A prosthetic shank rocks by 1.8° at every step on a short crosswise axle low in the knee. Design that axle. 1,500 are needed a year.

Positions are from the middle of the axle.

- Frame: two polymer bushes, bore 10.03 mm when fitted, from 19.7 to 29.3 mm on each side. Outside them the bore is 13 mm, to the frame's surface at 33 mm; nothing may stand out of it.
- Shank block between them: 39 mm wide, bore 10 mm, bearing from about 7 mm outward on each side.
- A shank tube 30 mm across stands at right angles behind the axle, its surface 4.5 mm from the axle's centreline at the middle. They must not touch. The tube is clamped in the block after the axle is in, and can be drawn out again with hand tools.
- The axle goes in from one side and must be removable with hand tools.
- Load: 6.1 kN at proof and 4 kN at each step, shared equally by both sides.
- Salt water, no grease.

The tube decides this part. It leaves 4.5 mm from the centreline, so a plain 10 mm axle would touch it. The middle is waisted to 8 mm, in one arc 14 mm long, which leaves 0.5 mm. The thicker ends can't pass the tube, so the axle goes in before it, and the tube must be drawn out before the axle is removed.

The waist is then the weak section. Half the load, 3.05 kN, acts over about 11.25 mm between bush and block: 34.3 N m / 50.3 mm³ = 680 MPa at proof, if the block gives no help. That calls for hardened stainless steel, of which 420 is the usual one.

In salt water 420 is not enough. Each step puts 2 kN × 11.25 mm / 50.3 mm³ = 450 MPa on the waist and takes it off again, a swing of ±225 MPa. Hardened 420 bears that dry, but salt water pits it, and it then holds only about ±150 MPa over millions of steps. If the axle breaks, the wearer falls. So the axle is turned from 1.4108 (X30CrMoN15-1), hardened, tempered below 200 °C and ground to 9.95 mm. Its molybdenum and nitrogen make it resist pitting far better, and unpitted it holds at least ±500 MPa, over twice the swing. A hotter temper would cost it that resistance, so the drawing names the temper with the steel.

A head 12.5 mm across and 3.5 mm thick stops it at one end, just inside the frame's surface. The other end has an M6 thread for a retaining screw. A 4 mm hexagon in the head holds the axle while that screw is turned. Between head and screw the axle is 58.8 mm long, which leaves 0.1 mm of play at each bush.

The part in CadQuery (millimetres):

```python
"""Control axle, of steel 1.4108, hardened and tempered below 200 °C: salt water would pit 420."""

import math
import cadquery as cq

AXLE_D, AXLE_PLAY = 10, 0.05
FACED_Y = 22
BUSH_L = 7.4
AXLE_HEAD_D, AXLE_HEAD_T, WAIST_D, WAIST_L = 12.5, 3.5, 8, 14
AXLE_KEY, AXLE_KEY_L, AXLE_KEY_HOLE = 4, 3, 4.5  # a hexagon key holds the control axle while its screw is turned


def tan(degrees):
    return math.tan(math.radians(degrees))


def blind(d, depth):
    """A drilled hole with the drill's point."""
    tip = depth + d / 2 / tan(59)
    return (
        cq.Workplane("XZ")
        .polyline([(0, 0), (d / 2, 0), (d / 2, depth), (0, tip)])
        .close()
        .revolve(360, (0, 0, 0), (0, 1, 0))
    )


def tapped(d, pitch, thread, depth):
    """A blind thread, plain at its major diameter, over its core hole."""
    return blind(d - pitch, depth).union(cq.Workplane("XY").circle(d / 2).extrude(thread))


AXLE_R = (AXLE_D - AXLE_PLAY) / 2
END_THREAD, END_HOLE = 12, 15
CONTROL_AXLE_Y = FACED_Y + BUSH_L

end, head = CONTROL_AXLE_Y, CONTROL_AXLE_Y + AXLE_HEAD_T
axle = (
    cq.Workplane("XZ")
    .moveTo(0, -end)
    .lineTo(AXLE_R - 0.4, -end)
    .lineTo(AXLE_R, 0.4 - end)
    # The waist clears the shank tube
    .lineTo(AXLE_R, -WAIST_L / 2)
    .threePointArc((WAIST_D / 2, 0), (AXLE_R, WAIST_L / 2))
    .lineTo(AXLE_R, end)
    .lineTo(AXLE_HEAD_D / 2, end)
    .lineTo(AXLE_HEAD_D / 2, head - 0.5)
    .lineTo(AXLE_HEAD_D / 2 - 0.5, head)
    .lineTo(0, head)
    .close()
    .revolve(360, (0, 0, 0), (0, 1, 0))
)
axle = axle.cut(tapped(6, 1, END_THREAD, END_HOLE).translate((0, 0, -end)))
axle = axle.cut(blind(AXLE_KEY, AXLE_KEY_HOLE).rotate((0, 0, 0), (1, 0, 0), 180).translate((0, 0, head)))
axle = axle.cut(
    cq.Workplane("XY", origin=(0, 0, head))
    .polygon(6, 2 * (AXLE_KEY / 2 + 0.03) / math.cos(math.radians(30)))
    .extrude(-AXLE_KEY_L)
)

result = axle
```
